We clamp a dolly wheel's axle with an M16 nut, and the clamp must not reach the balls of the wheel's bearings. Something has to carry it from one inner ring to the other.

From one face of the hub: a 6204 bearing fills 0 to 14 mm, and a second one 66 to 80 mm. Their inner rings have a 20 mm bore and are about 28.6 mm across at the shoulder. The hub turns, and its bore between the bearings is 40 mm. The axle is 19.98 mm in diameter and stands still.

Allow 20 kN of clamp. Dry use, slow rolling; 80 a year.

The job is a column in compression, so a plain sleeve is enough. Its length is the one size that matters: 80 − 2 × 14 = 52 mm, faced square at both ends. If it were short, the nut would push the inner rings together and load the balls.

The bore is 20.2 mm, which slides over the axle without having to fit it. The outside is 28 mm. That covers nearly all of the inner ring's face but stays inside its shoulder, so it can't rub on a seal or the cage. It also leaves 6 mm all round to the turning hub.

At its chamfered ends the ring is 250 mm², so 20 kN gives 80 MPa. Aluminium 6061-T6 carries that easily and is quick to turn from bar. All edges have a 0.3 mm chamfer, so no burr holds the faces apart.

The model, in CadQuery:

```python
"""Hub spacer."""

import cadquery as cq

HUB_W = 80
WHEEL_BEARING = (20, 47, 14)  # 6204

bore = WHEEL_BEARING[0] + 0.2
outside = 28
length = HUB_W - 2 * WHEEL_BEARING[2]
edge = 0.3

result = (
    cq.Workplane("XY")
    .circle(outside / 2)
    .circle(bore / 2)
    .extrude(length)
    .faces("<Z or >Z")
    .edges()
    .chamfer(edge)
)
```
